- A clear lens over a white and an infrared LED, for a camera that sees in the dark. Two a robot, 100,000 a year.
- Datum: the lamp board's face and the lamp's axis, in mm.
- The LEDs need a clear space 5.5 across and 3 high.
- The camera's shell holds the lens in a tube that begins 1.0 above the board. Its bore is 8.4 and widens by 1 degree outward.
- The shell's outside is a sphere of radius 43. Its centre lies 31 below the board's face and 19.3 to the side of the lamp's axis.
- The shell turns behind a fixed rim only 0.7 away, so the lens may not stand out of that sphere.
- The lens should send the light forward, and must stay in place without glue.

Polycarbonate is clear, tough and safe beside warm LEDs, and a polished mould gives both optical faces. The gate goes on the flange, where its mark is hidden.

The flange is 10 mm across and 1 mm thick. It fills the gap between board and tube, so the board clamps the lens when it is screwed on.

The barrel, 8.2 mm across, slides into the 8.4 mm bore. Its length follows from the sphere: on the side away from the sphere's axis, the surface is only 5.1 mm above the board. The rim therefore stops at 5.0 mm. Toward the middle there is more room, and a crown rises another 1.7 mm to gather the light forward.

Underneath, a pocket 5.6 mm across and 3.4 mm deep takes the LEDs. The barrel's wall round it does not guide their side light to the front: its two faces are nearly parallel, so light that enters from the pocket leaves through the outside and is lost in the black tube. Only light that meets the pocket's roof goes forward. From a plain flat LED on the axis, at the board's face, that is the light within 39 degrees of the axis, or 2.8² / (2.8² + 3.4²) = 40%. The LEDs should therefore be of a type with a narrow beam.

The model, in CadQuery:

```python
"""Lamp window."""

import math
import cadquery as cq

DRAFT = 0.75
LAMP_D = 8.3
LAMP_BARREL = 5
LAMP_RISE = 1.7


def lean(length, degrees=DRAFT):
    """How far a drafted face leans over its length."""
    return length * math.tan(math.radians(degrees))


barrel = LAMP_BARREL

r, rim, roof = LAMP_D / 2 - 0.05, LAMP_D / 2 - 0.6, barrel + LAMP_RISE - 3.3
top = barrel + LAMP_RISE
dome = (rim**2 + LAMP_RISE**2) / (2 * LAMP_RISE)
half = math.asin(rim / dome) / 2

lens = (
    cq.Workplane("XZ")
    .moveTo(0, roof)
    .lineTo(2.8, roof)
    .lineTo(2.9, 0)
    .lineTo(5, 0)
    .lineTo(5, 1)
    .lineTo(r, 1)
    .lineTo(r - lean(barrel, 1), barrel)
    .lineTo(rim, barrel)
    .threePointArc(
        (dome * math.sin(half), top - dome + dome * math.cos(half)), (0, top)
    )
    .close()
    .revolve(360, (0, 0), (0, 1))
)

result = lens
```
